The spinning lid of a drone's motor ties magnets, shaft and propeller together at up to 6,000 rpm, passing 3 N m and 118 N of lift; it should also draw cooling air up through the winding and keep falling spray out. With the top face of the upper bearing as datum, the bearing's inner ring is 11.5 mm across, the fixed winding rises to 1.6 mm between radii of 20 and 29.4 mm, the bearing's housing and the 62 mm stator end level with the datum, the magnet ring (65.6 mm bore, 69 mm outside) ends at 2.5 mm and the magnets inside it (62.8 mm bore) level with the datum, and the shaft has an 8.03 mm press seat up to a 12 mm head whose underside is at 8.5 mm. The propeller's 34 mm hub stands at that same height, with M3 screws at 6 mm by 11.8 mm from the axis, in all four quarters, reaching 5 mm down; 2,400 a year.

Magnets and shaft must run true to each other, so the lid is turned from 6061, with the ring's spigot and the shaft's bore cut in one chucking. The spigot is 65.54 mm across, which leaves a thin glue gap in the ring.

An 11 mm nose bears on the bearing's inner ring only. Round it a 35 mm hub stays 1 mm above the fixed parts and gives the propeller's screws 7.5 mm of thread. Over the winding the underside is hollowed to 2.7 mm above the datum, for 1.1 mm of clearance.

Twelve radial ways, 8 mm wide, are milled from below. They open at the rim in windows 2.5 mm high, just above the magnet ring, and the metal between them acts as vanes that fling air out. The top stays closed and slopes from a 34 mm flat to the rim, so spray runs off. Black anodising finishes it.

The model, in CadQuery:

```python
"""Motor bell. The rotor's lid, closed on top; the vanes between its slots fling air out and draw it up through the winding.
Its nose bears on the upper bearing, and the magnet ring is bonded on its spigot.
Z runs up the motor's axis; the top face of the upper bearing, the brief's datum, lies at z = 30.5."""

import cadquery as cq

EDGE = 0.5  # lead-in chamfer
BELL_D, BELL_RIM, BELL_TOP, BELL_FLAT_D, BELL_HUB_D = 69, 33, 39, 34, 35
AIR_W, AIR_RADIUS, AIR_H = 8, 23.5, 2.5  # radial air ways: width, radius to the centre of their round inner ends, height at the rim
OUTLET_ANGLES = range(0, 360, 30)
STATOR_Z = 15.5
STATOR_H = 15
STATOR_TOP = STATOR_Z + STATOR_H
RING_BORE = 65.6
SHAFT_D = 8
YOKE_SCREWS = [(x, y) for x in (-6, 6) for y in (-11.8, 11.8)]


def half_section(outside, inside):
    """The section of a round piece about Z, from (diameter, z) steps that run upward."""
    return cq.Workplane("XZ").polyline([(d / 2, z) for d, z in [*outside, *inside[::-1]]]).close()


AIR_L = BELL_D / 2 - AIR_RADIUS + AIR_W

BELL_SPIGOT, BELL_SPIGOT_Z, BELL_HUB_Z, BELL_NOSE_D = RING_BORE - 0.06, BELL_RIM - 2, STATOR_TOP + 1, 11
BELL_RECESS_D, BELL_ROOF, BELL_LID = BELL_SPIGOT - 3.5, BELL_RIM + 0.2, BELL_RIM + AIR_H
BELL_OUTSIDE = [(BELL_SPIGOT - 0.6, BELL_SPIGOT_Z), (BELL_SPIGOT, BELL_SPIGOT_Z + 0.3), (BELL_SPIGOT, BELL_RIM), (BELL_D, BELL_RIM), (BELL_D, BELL_LID + 0.8),
                (BELL_D - 3, BELL_LID + 1.4), (BELL_FLAT_D, BELL_TOP)]
BELL_UNDER = [(BELL_NOSE_D, STATOR_TOP), (BELL_NOSE_D, BELL_HUB_Z), (BELL_HUB_D, BELL_HUB_Z), (BELL_HUB_D, BELL_ROOF), (BELL_RECESS_D, BELL_ROOF), (BELL_RECESS_D, BELL_SPIGOT_Z)]

air_ways = (
    cq.Workplane("XY", origin=(0, 0, STATOR_TOP))
    .polarArray(AIR_RADIUS + (AIR_L - AIR_W) / 2, 0, 360, len(OUTLET_ANGLES))
    .slot2D(AIR_L, AIR_W)
    .extrude(BELL_LID - STATOR_TOP)
)

bell = (
    half_section([*BELL_UNDER, *BELL_OUTSIDE], [(SHAFT_D, STATOR_TOP), (SHAFT_D, BELL_TOP - EDGE), (SHAFT_D + 2 * EDGE, BELL_TOP)])
    .revolve(360, (0, 0, 0), (0, 1, 0))
    .cut(air_ways)
    .faces(">Z")
    .workplane(origin=(0, 0, BELL_TOP))
    .pushPoints(YOKE_SCREWS)
    .hole(3)
)

result = bell
```
